When power fails, a sprung pin drops in beside a robot joint's motor and must catch a toothed disc on the rotor. This is that disc.

Requirements, from the rotor's axis:
- It sits loosely round a 60 mm shaft, and turns with it only by friction.
- A dry friction ring, 60.4 to 69 mm across, is bonded on each face. Oil would ruin it.
- The clutch slips at 3 N m, so that is the most the disc passes to the pin.
- The pin is 4 mm thick, parallel to the axis, at a radius of 38.3 mm. From any position the rotor may turn 65° at most before it is caught.
- Posts and leads leave a radius of 42.5 mm free.
- The clutch takes a disc up to 2.3 mm thick. Uneven thickness changes its spring force.
- The motor has normally stopped before the pin drops.

300 are needed a year.

The 65° limit settles the number of points. At worst the pin lands on top of a point, slides off it and is caught by the next, one full pitch later. Five points would allow 72° of free travel; six allow 60°.

The disc is flat, so it is laser cut from C45, then hardened because the pin strikes and rubs the points' flanks. Grinding both faces from 2.28 down to 2 mm removes the distortion of hardening and keeps the spring force even. A phosphate coat, left dry, slows rust a little.

Each point is 4 mm wide and reaches a radius of 40 mm. The body between points ends at 35.8 mm, 0.5 mm inside the pin's path. At 3 N m the pin pushes with 3/0.0383 = 78 N, 2.5 mm above the point's root, which makes 37 MPa in a section of 2 × 4 mm.

The 60.4 mm bore lets the disc slip freely on the shaft.

The model, in CadQuery:

```python
"""Large brake star."""

import cadquery as cq

STAR_T = 2
STAR_POINTS = 6
STAR_POINT_W = 4
STAR_PLAY = 0.4
PIN_D = 4
PIN_REACH = 1.7
SOLENOID_AT = 115

bearing = (60, 78, 10)  # the rotor's rear bearing: bore, outside, width
star_r = 40
pin_r = star_r - PIN_REACH

# the star's outer circle and its bore
ring = (
    cq.Workplane("XY")
    .circle(star_r)
    .circle((bearing[0] + STAR_PLAY) / 2)
    .extrude(STAR_T)
)

result = (
    cq.Workplane("XY")
    .circle(pin_r - PIN_D / 2 - 0.5)
    .extrude(STAR_T)
    .polarArray(star_r, SOLENOID_AT + 180 / STAR_POINTS, 360, STAR_POINTS)
    .rect(star_r, STAR_POINT_W)
    .extrude(STAR_T)
    .intersect(ring)
)
```
